The roof of a six-rotor drone's body keeps rain off the battery and electronics; a metal frame inside carries the arms. Datum: centre of the rotor circle, nose toward -x, z = 0 in the plane of the arm axes, where a lower half of the same outline meets it. The battery, 168 x 80 mm and centred at x = -6, lifts out upward; its outlet reaches z = 64. Six sockets, 28 mm in diameter from radius 188 to 213, point to 30, 90, 150, 210, 270 and 330 degrees, each with two M2.5 screws at radius 196, 45 degrees either side of upright. A flush hatch, 249 x 140 x 3 mm, lies on 3 mm foam squeezed by 1.1, with M3 screws at (-109, ±53) and (82, ±54). Aerials with 6 mm studs sit at (0, ±171), and a 14 mm cable way opens at (155, 0). We build 80 a year.

The frame takes the loads, so this only has to shed water and survive knocks. At 80 a year I vacuum form it from polycarbonate with a 1 mm wall, then rout, drill and paint it. Parting the body at the arm axes makes each socket cover a half cylinder, which releases from the form. These covers are 30.2 mm outside, so 28.2 inside, and leave 0.1 mm for glue round the 28 mm sockets. Blends of 8 and 12 mm where covers and wings meet the body keep the sheet from thinning in sharp corners. The spine stands at z = 80, which leaves about 9 mm between the outlet's edges and the hatch. The hatch lies in a recess 5.2 mm deep: 3 for the hatch, 1.9 for the squeezed foam and 0.3 for a ledge that forms thick. The foot of this recess, like that of each aerial's seat, is still drawn with no radius, and there the sheet would thin or fail to reach the corner: both need 1.5 mm on the outside before the form is made. The recess has room for it. The seats stand only 1.5 mm above the wings, and the rounding of their top takes 1.3 of that; with the same again at the foot they need 2.6, so their top must rise from z = 19.5, where the model still has it, to 20.7. That still leaves a flat 20.1 mm across for the 20 mm aerials. Inside the ledge the opening is about 227 x 117 mm, enough for the battery and a hand's grip.

CAD program (build123d, mm):

```python
"""Upper shell."""

import math
from functools import cache
from build123d import *

BEARINGS = [210, 270, 330, 30, 90, 150]  # rotors 1 to 6; the odd ones turn clockwise
WALL = 1
GLUE = 0.1
NOSE, TAIL, BELLY = -251, 198, -105
PLAN = (87, -10, 2.2, 3.6)  # half width, x where it is greatest, fullness fore and aft
SPINE = (80, -25, 2, 2.3)
KEEL = (118, 10, 1.3, 3.2)
ROOF = [(0, 1, 0), (0.3, 0.89, 3), (0.6, 0.73, 6), (0.82, 0.58, 8.4), (0.93, 0.44, 10.3), (0.98, 0.22, 12.7), (1, 0, 15), (1.01, -0.2, 17)]
BILGE = [(0, 1, 0), (0.3, 0.97, 3), (0.58, 0.85, 6), (0.8, 0.65, 9), (0.92, 0.43, 11.5), (0.975, 0.22, 13.7), (1, 0, 16), (1.01, -0.2, 18)]
STATIONS, DRAFT, BLEND, SMALL_BLEND = 25, 4, 12, 8
WING = (((-200, 20), (-170, 90), (6, 198), (64, 66)), 18, 20, 14)  # half plan, height, corner and edge radius
SHOULDER = (((90, 72), (185, 67)), 28, 18, 15)
STUB_D, STUB_FROM, STUB_END = 30.2, 109, 211
AERIAL_Y = 171
AERIAL_SEAT_D = 28
AERIAL_SEAT_Z = 19.5
AERIAL_STUD_D = 6
HATCH = ((-139, 0), (-135, 29), (-121, 54), (-95, 66), (-30, 69), (40, 68), (80, 64), (101, 44), (110, 0))
OPENING = ((-128, 0), (-122, 25), (-105, 42), (-78, 53), (-25, 58), (35, 56), (66, 48), (88, 35), (99, 0))
HATCH_T = 3  # stiff enough to keep the gasket squeezed between the screws
GASKET_T = 3
SQUEEZE = 1.1
HATCH_GAP, RIM_R = 2.4, 1.6
LEDGE_SPARE = 0.3  # the ledge slopes, and forms thicker than the flanks
RECESS, RECESS_APEX = HATCH_T + GASKET_T - SQUEEZE + LEDGE_SPARE, (-15, 0, -70)
HATCH_SCREWS = [(x, side * y) for x, y in ((-109, 53), (82, 54)) for side in (-1, 1)]
MAST_HOLE_X = 155
MAST_HOLE_D = 14
JOINT_R = 223  # the face where spigot and socket meet; lengths count outward from it
PIN_ANGLES = (45, 135, 225, 315)
STUB_PIN_Z = -27
M3_CLEAR = 3.4
M25_CLEAR = 3.1
STANDING = (Align.CENTER, Align.CENTER, Align.MIN)


def both_sides(half):
    """The corners of an outline that is symmetric about the x axis, anticlockwise."""
    return [(x, -y) for x, y in half] + [(x, y) for x, y in reversed(half) if y]


def radial(angle, radius, z):
    """A place on a cylinder about z, with its own z pointing outward."""
    return Rot(0, 0, angle) * Pos(radius, 0, z) * Rot(0, 90, 0)


def coupling_at(radius):
    """A place on an arm's root axis: z outward, x up."""
    return Plane((radius, 0, 0), x_dir=(0, 0, 1), z_dir=(1, 0, 0)).location


STUB_PINS = [Rot(0, 0, b) * coupling_at(JOINT_R) * radial(a, (STUB_D + GLUE) / 2, STUB_PIN_Z) for b in BEARINGS for a in PIN_ANGLES]  # the heads are bedded in silicone


def swell(line, x, inset):
    """Half width or height of the fuselage at x."""
    size, greatest, fore, aft = line
    end, fullness = (NOSE + inset, fore) if x < greatest else (TAIL - inset, aft)
    return (size - inset) * math.sqrt(1 - ((x - greatest) / (end - greatest)) ** fullness)


@cache
def fuselage(side, inset):
    """The teardrop above (1) or below (-1) the seam, inset from the outer skin. The roof has a crease along its spine."""
    half, crest = (ROOF, SPINE) if side > 0 else (BILGE, KEEL)
    steps, sections = [row[2] for row in half], []
    for k in range(STATIONS):
        x = (NOSE + TAIL) / 2 - ((TAIL - NOSE) / 2 - inset) * math.cos(math.radians(3 + 175 * k / (STATIONS - 1)))
        width, height = swell(PLAN, x, inset), side * swell(crest, x, inset)
        left, right = ([Vector(x, way * width * u, height * v) for u, v, _ in half] for way in (1, -1))
        if side > 0:
            edges = [Edge.make_spline(points, parameters=steps) for points in (left, right)]
        else:
            edges = [Edge.make_spline(right[:0:-1] + left, parameters=[-t for t in steps[:0:-1]] + steps)]
        sections.append(Wire([*edges, Edge.make_line(left[-1], right[-1])]))
    return Solid.make_loft(sections)


def fairing(sizes, side, inset):
    """Half of a flat, round-edged fairing: the delta wings or the tail shoulders."""
    plan, height, corner, edge = sizes
    with BuildPart() as slab:
        with BuildSketch(Plane.XY.offset(-2)) as outline:
            Polygon(*both_sides(plan), align=None)
            fillet(outline.vertices(), corner)
            if inset:
                offset(amount=-inset)
        extrude(amount=height + 2 - inset, taper=DRAFT)
        fillet(slab.edges().group_by(Axis.Z)[-1], edge - inset)
        if side < 0:
            mirror(about=Plane.XY, mode=Mode.REPLACE)
    return slab.part


def aerial_seat(inset):
    with BuildPart() as seat:
        with BuildSketch(Plane.XY.offset(2)):
            Circle(AERIAL_SEAT_D / 2 - inset)
        extrude(amount=AERIAL_SEAT_Z - 2 - inset, taper=2 * DRAFT)
        fillet(seat.edges().sort_by(Axis.Z)[-1], 1.5 - inset)
    return seat.part


@cache
def oval(half, grow):
    """A smooth closed outline through the points and their mirror images, grown all round."""
    curve = Edge.make_spline([Vector(p) for p in both_sides(half)], periodic=True)
    points = [curve @ (k / 40) + (curve % (k / 40)).cross(Vector(0, 0, grow)) for k in range(1, 41)]
    return Edge.make_spline(points, periodic=True)


def roof_prism(half, grow):
    return Solid.extrude(Face(Wire([oval(half, grow)])).moved(Pos(0, 0, 28)), (0, 0, SPINE[0]))


def on_roof(x, y, inset):
    """The point of the roof over x, y, and its normal."""
    return max(fuselage(1, inset).find_intersection_points(Axis((x, y, 0), (0, 0, 1))), key=lambda hit: hit[0].Z)


@cache
def recess_funnel(inset):
    """A funnel through the rim of the hatch recess: the recess's wall stands about square to the roof."""
    rim, lines = oval(HATCH, HATCH_GAP), []
    for k in range(100):
        on_rim = on_roof((rim @ (k / 100)).X, (rim @ (k / 100)).Y, 0)[0]
        x, y, z = on_rim - RECESS_APEX
        lines.append((on_rim + (rim % (k / 100)).cross(Vector(0, 0, 1.3 * inset)), Vector(x / 2, y, z) / z))
    return Solid.make_loft([Wire([Edge.make_spline([p + lean * (z - p.Z) for p, lean in lines], periodic=True)]) for z in (28, SPINE[0] + 10)], ruled=True)


def is_stub_root(edge, inset):
    """Whether a stub leaves a wing along this edge."""
    seen = [(edge @ 0.5).rotate(Axis.Z, -bearing) for bearing in BEARINGS if 90 <= bearing <= 270]
    return edge.geom_type != GeomType.LINE and any(abs(math.hypot(p.Y, p.Z) - STUB_D / 2 + inset) < 0.02 and STUB_FROM < p.X < STUB_END - 1 for p in seen)


@cache
def hull(side, inset):
    """Fuselage, wings, stubs and shoulders blended into one solid, which reaches 1 past the seam."""
    keep = Keep.TOP if side > 0 else Keep.BOTTOM
    with BuildPart() as body:
        add(fuselage(side, inset))
        add(fairing(WING, side, inset))
        with PolarLocations(STUB_FROM, 6, 30):
            Cylinder(STUB_D / 2 - inset, STUB_END - STUB_FROM + inset, rotation=(0, 90, 90 - 90 * side), align=STANDING)
        split(bisect_by=Plane.XY.offset(-side), keep=keep)
        flanks = body.faces().filter_by(GeomType.BSPLINE).filter_by(lambda f: f.area > 20000)
        fillet(flanks.edges().filter_by(lambda e: side * (e @ 0.5).Z > 0 and abs((e @ 0.5).Y) > 30), BLEND + inset)
        fillet(body.edges().filter_by(lambda e: is_stub_root(e, inset)), SMALL_BLEND + inset)
        add(fairing(SHOULDER, side, inset).split(Plane.XY.offset(-side), keep=keep))
        fillet(body.edges(Select.NEW).filter_by(lambda e: side * (e @ 0.5).Z > 0), SMALL_BLEND + inset)
    return body.part


@cache
def skin(side, inset):
    """Half of the body as one solid, with the hatch recess or the flat belly."""
    with BuildPart() as body:
        add(hull(side, inset))
        split(bisect_by=Plane.XY.offset(side * GLUE), keep=Keep.TOP if side > 0 else Keep.BOTTOM)
        if side > 0:
            with Locations((0, AERIAL_Y), (0, -AERIAL_Y)):
                add(aerial_seat(inset))
            add(recess_funnel(inset) - fuselage(1, RECESS + inset), mode=Mode.SUBTRACT)
            rim = body.edges(Select.LAST).filter_by(lambda e: all(oval(HATCH, HATCH_GAP + 1.2 * inset).distance_to(((e @ t).X, (e @ t).Y)) < 1.2 for t in (0, 0.5, 1)))
            fillet(rim, RIM_R - inset)
        else:
            split(bisect_by=Plane.XY.offset(BELLY + inset))
    return body.part


with BuildPart() as shell:
    add(skin(1, 0))
    add(skin(1, WALL), mode=Mode.SUBTRACT)
    add(roof_prism(OPENING, 0), mode=Mode.SUBTRACT)
    with BuildSketch():
        with Locations(*HATCH_SCREWS):
            Circle(M3_CLEAR / 2)
        with Locations((0, AERIAL_Y), (0, -AERIAL_Y)):
            Circle(AERIAL_STUD_D / 2 + GLUE)
        with Locations((MAST_HOLE_X, 0)):
            Circle(MAST_HOLE_D / 2)
    extrude(amount=SPINE[0], mode=Mode.SUBTRACT)
    with Locations(*[pin for pin in STUB_PINS if pin.position.Z > 0]):
        Cylinder(M25_CLEAR / 2, 4 * WALL, mode=Mode.SUBTRACT)

result = shell.part
```
